- In a small petrol helicopter, two of these hold a bridge over the engine's clutch, so that the clutch's top bearing stays in line with the crankshaft.
- Below is the engine plate, above is the bridge. Their facing surfaces are 98 mm apart, and each is 16 mm thick.
- At each end the neighbour has a 10 mm locating bore, 5 mm deep, and behind it a 6.6 mm hole right through.
- The post's axis is 53.9 mm from the crankshaft's. A clutch drum of 81 mm diameter turns on the crankshaft's axis, beside the posts.
- A side plate's face lies 10 mm from the post's axis.
- The drive belt puts about 170 N sideways on the bridge, shared by two posts. It should move less than 0.1 mm.
- Warm, oily, dusty surroundings.
- 400 a year.

The job is alignment, so length between shoulders and true ends matter more than strength. I turn the post from 6061 bar: both shoulders and both pilots are round about one axis.

The body is 16 mm in diameter and 98 mm between shoulders. That leaves 2 mm to the side plate and 5.4 mm to the drum. With both ends held square, two posts give 170 × 98³ / (2 × 12 × 69,000 × 3,217) = 0.03 mm.

Each end has a 9.98 mm pilot for the 10 mm bore. It is 4.5 mm long, so it can't bottom in the 5 mm bore before the shoulder seats. An M6 thread, 16 mm deep, takes a screw through the neighbour's 6.6 mm hole. Both ends are alike, so the post can't go in upside down.

The part in CadQuery (millimetres):

```python
"""Clutch post."""

import cadquery as cq

PITCH = {2.5: 0.45, 3: 0.5, 4: 0.7, 5: 0.8, 6: 1, 8: 1.25, 10: 1.5, 12: 0.75, 16: 1}  # metric threads
DECK = 16
LOWER_DECK_Z, UPPER_DECK_Z = 318, 432  # undersides
CLUTCH_POST_D = 16
CLUTCH_POST_PILOT = (10, 5)
CLUTCH_POST_THREAD = 16


def tap(body, face, d, depth):
    """A blind thread, with its core hole running on."""
    core = round(d - PITCH[d], 1)
    return body.faces(face).workplane().cboreHole(core, d, depth, depth=depth + 3 * PITCH[d])


def make_clutch_post():
    (pilot, length), span = CLUTCH_POST_PILOT, UPPER_DECK_Z - LOWER_DECK_Z - DECK
    pilots = (
        cq.Workplane("XY", origin=(0, 0, 0.5 - length))
        .circle((pilot - 0.02) / 2)
        .extrude(span + 2 * (length - 0.5))
        .faces("<Z or >Z")
        .edges()
        .chamfer(0.3)
    )
    post = (
        cq.Workplane("XY")
        .circle(CLUTCH_POST_D / 2)
        .extrude(span)
        .faces("<Z or >Z")
        .edges()
        .chamfer(0.3)
        .union(pilots)
    )
    for face in ("<Z", ">Z"):
        post = tap(post, face, 6, CLUTCH_POST_THREAD)
    return post


result = make_clutch_post()
```
